The left wing of a tailless 9 kg electric aircraft lifts 125 N at 3.5 g and carries its only control surface on that side, outdoors in light rain; 150 are needed a year, cheap enough to replace after a crash. With x forward and y outboard from the centreline and z up from the ground, a rib closes its root at y 235 (nose x 192, tail x −200), and the wing holds carbon tubes along y at z 249, Ø16 at x 35 and Ø10 at x −60, both ending in a rib at y 590, and a Ø8 tube from (0, 470, 243) to (−120, 985, 225). The elevon fills an opening from y 641 to 991, less 3 mm at each end, and turns on a line from x −154 to −217, on three Ø4.5 pins that reach 22 ahead of that line; its servo frame, 40 × 42, sits round (−110, 788) against z 231, a 58 × 32 cover closes it from below round (−110, 780) with its top at z 222, its Ø2.5 lead comes from the root at (−28, 245, 247), the centre of gravity is at x 57, and the tip must stay within y 1,200.

Low price and 150 a year point to foam pressed in a two-part mould, with the tubes taking the bending. Without a tail, the elevons need a lever behind the centre of gravity, so I sweep the wing: the nose runs from x 192 at the root to −28 at y 900, and the middle of the hinge line lies about 240 mm aft of x 57. The chord also twists nose-down by about 6° over that length. A winglet ends the wing at y 1,090.

The upper mould half forms a long recess whose inboard floor lies at the spars' axis. The two main tubes therefore drop into half-round beds, and a separate cover can close them in. Cells beside the beds save weight and leave 5 mm of skin. The lower half forms the servo's bay and cuts a flat at z 222 for its cover. The wing's underside rises aft there, from about z 221 at the cover's front edge to 225 at its rear, so as drawn the cover meets foam only in front and leaves up to 225 − 222 = 3 mm open behind, where spray gets in. The lower half must also form a land of foam down to z 222, 10 wide, along the bay's rear and inboard edges. All pockets have 1.5° of draft. The hinge holes have foam all round and cannot be moulded that way, so they are drilled in a jig, to 24 from the hinge line, which is about 22.7 deep in the foam.

The model, in FreeCAD:

```python
"""Left wing."""

import FreeCAD as App
import Part
from FreeCAD import Vector
import math

X, Y, Z = Vector(1, 0, 0), Vector(0, 1, 0), Vector(0, 0, 1)
DRAFT, SKY, GROUND = 1.5, 350, 150  # pockets in the foam open toward these two heights
SHARES = (0.02, 0.08, 0.2, 0.38, 0.58, 0.76, 0.9)
FOIL_BELOW = (0.40, 0.68, 0.92, 1, 0.85, 0.58, 0.30)
FOIL_ABOVE = (0.32, 0.65, 0.95, 1, 0.76, 0.46, 0.22)  # upper surface
ROOT_Y = 235
TAIL_EDGE = 3  # blunt trailing edge
WING_ROWS = [
    (235, 192, 262, -200, 246, 22, 34, 3),
    (300, 171, 257, -208, 245, 20, 32, 3),
    (500, 124, 245, -233, 242, 15, 30, 3),
    (700, 57, 233, -259, 239, 11, 26, 3),
    (900, -28, 219, -285, 236, 8, 21, 3),
    (1000, -76, 214, -298, 235, 7, 18, 3),
    (1028, -108, 221, -304, 236, 6, 16, 3),
    (1046, -137, 231, -309, 239, 6, 17, 4),
    (1054, -150, 242, -311, 247, 10, 18, 7),
    (1062, -168, 262, -312, 267, 13, 17, 9),
    (1076, -202, 300, -312, 305, 11, 12, 9),
    (1090, -242, 338, -312, 343, 9, 9, 9),
]
WING_STATIONS = (235, 265, *range(300, 951, 50), 980, 1000, 1014, 1028, 1038, 1046, 1050, 1054, 1058, 1062, 1069, 1076, 1083, 1090)
WINGLET_TOP = 324
SPAR_Z = 249
SPAR_OUT = 590
MAIN_X = 35
MAIN_D = 16
REAR_X = -60
REAR_D = 10
SPARS = ((MAIN_X, MAIN_D), (REAR_X, REAR_D))
OUTER_SPAR, OUTER_D = (Vector(0, 470, 243), Vector(-120, 985, 225)), 8
RIB_T = 2
COLLAR = 12
RIB_POCKET_X = (-72, 49)
SPAR_COVER_PLAN = [(148, 228), (66, 602), (-55, 875), (-108, 998), (-138, 998), (-124, 770), (-140, 602), (-140, 228)]
FOAM_SKIN = 5
WING_CELLS = [[(54, 260), (131, 260), (66, 562), (54, 562)], [(-48, 260), (20, 260), (20, 458), (-48, 458)], [(-130, 260), (-74, 260), (-74, 566), (-130, 566)],
              [(-22, 606), (54, 606), (-60, 860), (-81, 860)], [(-128, 606), (-62, 606), (-108, 730), (-117, 730)]]
SPAR_COVER_FLOOR = [(210, SPAR_Z), (604, SPAR_Z), (1010, 229.5)]
LEAD_WAY = [Vector(-28, 245, 247), Vector(-45, 600, 245), Vector(-109, 772, 227)]
ELEVON_Y = (641, 991)
HINGE_GAP = 1
HINGE_X, HINGE_INNER_Z = (-154, -217), 237
HINGE_PLACES, HINGE_D, HINGE_SHANK = (30, 140, 325), 4.5, 22
SERVO_AT = Vector(-110, 788, 221)
SERVO_BAY = 10


def eased(rows, at):
    """The row at a station, on curves that pass through the given rows and never overshoot them."""
    k = min(max(sum(r[0] <= at for r in rows) - 1, 0), len(rows) - 2)
    rates = [[(v - u) / (b[0] - a[0]) for u, v in zip(a, b)] for a, b in zip(rows, rows[1:])]
    slopes = [rates[0], *([2 * p * q / (p + q) if p * q > 0 else 0 for p, q in zip(a, b)] for a, b in zip(rates, rates[1:])), rates[-1]]
    h = rows[k + 1][0] - rows[k][0]
    t = (at - rows[k][0]) / h
    return [(1 + 2 * t) * (1 - t) ** 2 * a + t * (1 - t) ** 2 * h * p + t * t * (3 - 2 * t) * b + t * t * (t - 1) * h * q
            for a, b, p, q in zip(rows[k], rows[k + 1], slopes[k], slopes[k + 1])]


def section(y, nose_x, nose_z, tail_x, tail_z, heights, edge):
    """One curve from the trailing edge along the underside, round the nose and back over the top."""
    places = [(nose_x + share * (tail_x - nose_x), y, z) for share, z in zip(SHARES * 2, heights)]
    count, runs = len(SHARES), [*(math.sqrt(share) for share in SHARES), 1.0]
    points = [(tail_x, y, tail_z - edge / 2), *places[:count][::-1], (nose_x, y, nose_z), *places[count:], (tail_x, y, tail_z + edge / 2)]
    curve = Part.BSplineCurve()
    curve.interpolate(Points=[Vector(*p) for p in points], Parameters=[*(-r for r in runs[::-1]), 0.0, *runs])
    return curve


def wing_section(y):
    _, nose_x, nose_z, tail_x, tail_z, depth, height, edge = eased(WING_ROWS, y)
    chord = [nose_z + share * (tail_z - nose_z) for share in SHARES]
    below = [z - f * depth - s * (edge - TAIL_EDGE) / 2 for z, f, s in zip(chord, FOIL_BELOW, SHARES)]
    above = [z + f * height + s * (edge - TAIL_EDGE) / 2 for z, f, s in zip(chord, FOIL_ABOVE, SHARES)]
    return section(y, nose_x, nose_z, tail_x, tail_z, below + above, edge)


def closed(curve):
    return Part.Wire([curve.toShape(), Part.LineSegment(curve.EndPoint, curve.StartPoint).toShape()])


def wing_skin():
    return Part.makeLoft([closed(wing_section(y)) for y in WING_STATIONS], True, False, False, 8)


def corners(x0, x1, y0, y1):
    return [(x0, y0), (x1, y0), (x1, y1), (x0, y1)]


def plan(points, radius, z, grow=0.0):
    """A polygon with rounded corners at a height, offset outward by grow; the points run anticlockwise."""
    arcs = []
    for a, p, b in zip([points[-1], *points], points, [*points[1:], points[0]]):
        # outward normals of the two sides that meet at this corner
        n1 = Vector(p[1] - a[1], a[0] - p[0], 0).normalize()
        n2 = Vector(b[1] - p[1], p[0] - b[0], 0).normalize()
        side = math.copysign(1, n1.cross(n2).z)  # -1 at a hollow corner
        centre = Vector(p[0], p[1], z) - (n1 + n2) * (side * radius / (1 + n1.dot(n2)))
        circle = Part.Circle(centre, Vector(0, 0, side), radius + side * grow)
        start = circle.parameter(centre + n1 * (side * radius + grow))
        arcs.append(circle.toShape(start, start + n1.getAngle(n2)))
    edges = []
    for arc, following in zip(arcs, [*arcs[1:], arcs[0]]):
        edges += [arc, Part.LineSegment(arc.Vertexes[-1].Point, following.Vertexes[0].Point).toShape()]
    return Part.Wire(edges)


def pin(at, along, d, length):
    return Part.makeCylinder(d / 2, length, at, along)


def pocket(points, radius, floor, mouth):
    """A moulded pocket: the plan holds at its floor and widens toward its mouth."""
    depth = abs(mouth - floor)
    return Part.makeLoft([plan(points, radius, floor), plan(points, radius, mouth, depth * math.tan(math.radians(DRAFT)))], True, True)


def groove(a, b, d, rise=40):
    """A moulded groove with a round floor, open upward, for a tube or lead from a to b."""
    way, lean = (b - a).normalize(), math.radians(DRAFT)
    across = Z.cross(way).normalize()
    up = way.cross(across)
    start = a - way * 10
    u, v = d / 2 * math.cos(lean), -d / 2 * math.sin(lean)
    top = u + (rise - v) * math.tan(lean)
    left, bottom, right, top_right, top_left = [start + across * x + up * y for x, y in ((-u, v), (0, -d / 2), (u, v), (top, rise), (-top, rise))]
    edges = [Part.Arc(left, bottom, right).toShape(), *Part.makePolygon([right, top_right, top_left, left]).Edges]
    solid = Part.Face(Part.Wire(edges)).extrude(way * ((b - a).Length + 20))
    level = Vector(way.x, way.y, 0).normalize()
    for end, inward in ((a - level, level), (b + level, level * -1)):
        solid = solid.cut(Part.makeCylinder(100, 100, end, (inward + Z * math.tan(2 * lean)) * -1))
    return solid


def hinge_plane():
    """Origin, x forward, y outboard along the hinge; the elevon's trailing edge lies in this plane."""
    tails = [Vector(row[3], row[0], row[4]) for row in (eased(WING_ROWS, y) for y in ELEVON_Y)]
    inner = Vector(HINGE_X[0], ELEVON_Y[0], HINGE_INNER_Z)
    up = (tails[1] - tails[0]).cross(tails[0] - inner).normalize()
    run, span = HINGE_X[1] - HINGE_X[0], ELEVON_Y[1] - ELEVON_Y[0]
    along = Vector(run, span, -(up.x * run + up.y * span) / up.z).normalize()
    return inner, along.cross(up).normalize(), along


HINGE_INNER, HINGE_FORWARD, HINGE_ALONG = hinge_plane()
HINGES = [HINGE_INNER + HINGE_ALONG * run for run in HINGE_PLACES]
SWEEP = math.atan2(HINGE_X[0] - HINGE_X[1], ELEVON_Y[1] - ELEVON_Y[0])


def spar_cover_seat():
    """The recess in the wing's top that the spar cover fills."""
    outline = [*SPAR_COVER_FLOOR, (SPAR_COVER_FLOOR[-1][0], SKY + 10), (SPAR_COVER_FLOOR[0][0], SKY + 10), SPAR_COVER_FLOOR[0]]
    above = Part.Face(Part.makePolygon([Vector(-200, y, z) for y, z in outline]))
    return pocket(SPAR_COVER_PLAN, 6, 225, 310).common(above.extrude(X * 400))


def spar_beds(start, end):
    return [pin(Vector(x, start, SPAR_Z), Y, d, end - start) for x, d in SPARS]


def wing_root():
    """What the upper half of a mould takes off the root, with draft."""
    return pocket(corners(-260, 260, 200, ROOT_Y + RIB_T - 0.6), 2, 210, SKY)


def cells(plans, skin):
    """Lightening cells that open upward and whose floor follows the skin."""
    inside = skin.translated(Z * FOAM_SKIN)
    return [pocket(points, 4, 180, 300).common(inside) for points in plans]


def wing_pockets(skin):
    """What the upper and the lower half of the mould form."""
    (inner, outer), (x0, x1) = ELEVON_Y, HINGE_X
    ahead = (HINGE_GAP + 0.3) / math.cos(SWEEP)
    upper = [spar_cover_seat(), *cells(WING_CELLS, skin), *spar_beds(225, SPAR_OUT - 5), groove(*OUTER_SPAR, OUTER_D),
             *(groove(a - (b - a).normalize() * 2, b, 6 + k) for k, (a, b) in enumerate(zip(LEAD_WAY, LEAD_WAY[1:]))),
             wing_root(), pocket(corners(*RIB_POCKET_X, 225, ROOT_Y + RIB_T + COLLAR + 2), 3, 238.5, 300),
             pocket(corners(*RIB_POCKET_X, SPAR_OUT - COLLAR - 1, SPAR_OUT + 3), 3, 233, 300),
             pocket([(-340, inner + 1), (x0 + ahead - 1, inner + 1), (x1 + ahead - 1, outer - 1), (-340, outer - 1)], 1.5, 200, 300),
             pocket(corners(-340, -150, 1060, 1110), 3, WINGLET_TOP, SKY + 20)]
    x, y, z = SERVO_AT
    lower = [pocket(corners(x - 20, x + 20, y - 22, y + 27), 4, z + SERVO_BAY, GROUND), pocket(corners(x - 29.5, x + 29.5, y - 24.5, y + 8.5), 10.5, z + 1, GROUND)]
    return upper, lower


def wing_holes():
    """Place, way, diameter and depth of what is drilled in the left wing: the hinge points have foam all round."""
    return [(hinge, HINGE_FORWARD, HINGE_D, HINGE_SHANK + 2) for hinge in HINGES]


def make_left_wing():
    wing = wing_skin()
    upper, lower = wing_pockets(wing)
    for room in upper + lower:
        wing = wing.cut(room)
    for hole in wing_holes():
        wing = wing.cut(pin(*hole))
    return wing.removeSplitter()


result = make_left_wing()
Part.show(result)
```
